A small quadcopter's cell slides into an open bay from the rear, and this pad alone must keep it from sliding out again. It is fixed to a seat above the cell.

The cell is 17 mm wide, weighs 4.6 g with its plug, and is 6.5 to 7.0 mm high, with rounded edges. The seat is 12 mm wide and has 11.8 mm between ribs along the slide. Above a 7.0 mm cell, the gap at the seat's middle is 2.95 mm, and the seat slopes by 5°, closer towards the front. One rear corner of the seat is open.

The user pushes the cell in and draws it out by hand, many times. With the nose pointing up, the cell's weight pulls on the pad with 0.05 N; knocks pull harder. We need 300,000 a year.

A foam block can take up half a millimetre of cell height and still grip, which a rigid clip can't. I cut it from self-adhesive open-cell polyurethane strip on a steel-rule die, as a plain rectangle of 12 x 11 mm with 1 mm corners. That fills the seat's width and leaves 0.8 mm between the ribs.

At 4 mm thick it is squeezed by 1.05 mm at its middle under a 7.0 mm cell, and by 0.55 mm under a 6.5 mm one. The seat's slope changes that by about 0.5 mm at each end, so even the thin cell touches the whole pad, and the cell's rounded nose slips under the lightly squeezed rear edge.

If the foam presses with about 3 kPa, 132 mm² gives 0.4 N. With friction of 0.5 above and below the cell, it holds some 0.4 N, eight times the cell's weight. Hard knocks still have to be tested.

The model, in build123d:

```python
"""Foam pad. Soft open-cell foam, at its free thickness. The cell squeezes it by 14% at the rear edge and 38% at the front one."""

from build123d import *

PAD_WIDTH, PAD_LENGTH, PAD_THICKNESS, PAD_CORNER = 12, 11, 4, 1

with BuildPart() as pad:
    with BuildSketch():
        RectangleRounded(PAD_WIDTH, PAD_LENGTH, PAD_CORNER)
    extrude(amount=PAD_THICKNESS)

result = pad.part
```
